A small indoor robot measures its path by counting motor steps, so its tyres must grip the floor and must not creep round their wheels.

- The wheel's rim has a groove 56 mm in diameter and 4 mm wide, between lips of 60.5 mm diameter.
- Six radial slots, 3 mm wide and 60 degrees apart, cut through lips and groove. They reach in to 19.5 mm from the axis.
- The tyre must stand at least 0.5 mm above the lips, and must not exceed 66 mm in diameter.
- It goes on and comes off by hand, without glue.
- Each wheel carries 110 N at most and passes 0.11 N m in both directions.
- Floors are dry and smooth.
- Two are needed a year.

With one flat profile and a constant width, the tyre can be cut from sheet, so no mould is needed. I take 4 mm silicone, which fills the groove's width, and cut it by laser.

The bore is 54 mm against a groove of 56 mm. That 3.7% of stretch holds the ring down in the groove. To go on, it must open to 60.5 mm, or 12%, which silicone allows by hand.

The outside is 62 mm before stretching, so the tread stands at least 0.75 mm above the lips.

Stretch alone could let the ring creep, and every millimetre of creep would be a counting error. So six lugs reach 2.5 mm inward into the wheel's slots. They are 2.8 mm wide, 0.2 mm less than the slots, and their corners are rounded to 0.5 mm so that no tear starts there.

CAD program (FreeCAD, mm):

```python
"""Tyre."""

import math

import FreeCAD as App
import Part
from FreeCAD import Vector

WHEEL_D = 62
TYRE_T = 4
TYRE_W = 4
TYRE_BORE = WHEEL_D - 2 * TYRE_T
SECTORS = 6
RIM_SLOT_W = 3
LUG_W, LUG_L, LUG_R = RIM_SLOT_W - 0.2, 2.5, 0.5  # the tyre's lugs key it to the radial slots


def polar(x, y, angle):
    """The point (x, y) turned about the axle."""
    return App.Rotation(Vector(0, 0, 1), angle).multVec(Vector(x, y, 0))


# outline of the bore, notched by the lugs
bore_r = TYRE_BORE / 2
tip_x = bore_r - LUG_L
root_x = math.sqrt(bore_r**2 - (LUG_W / 2) ** 2)
step = 360 / SECTORS
edges = []
for i in range(SECTORS):
    angle = 180 / SECTORS + i * step
    lug = [
        polar(root_x, -LUG_W / 2, angle),
        polar(tip_x, -LUG_W / 2, angle),
        polar(tip_x, LUG_W / 2, angle),
        polar(root_x, LUG_W / 2, angle),
    ]
    for start, end in zip(lug, lug[1:]):
        edges.append(Part.LineSegment(start, end).toShape())
    middle = polar(bore_r, 0, angle + step / 2)
    next_root = polar(root_x, -LUG_W / 2, angle + step)
    edges.append(Part.Arc(lug[-1], middle, next_root).toShape())

bore = Part.Face(Part.Wire(edges)).extrude(Vector(0, 0, TYRE_W))
bore = bore.makeFillet(LUG_R, [e for e in bore.Edges if e.BoundBox.ZLength > TYRE_W / 2])

tyre = Part.makeCylinder(WHEEL_D / 2, TYRE_W).cut(bore)

result = tyre
Part.show(result)
```
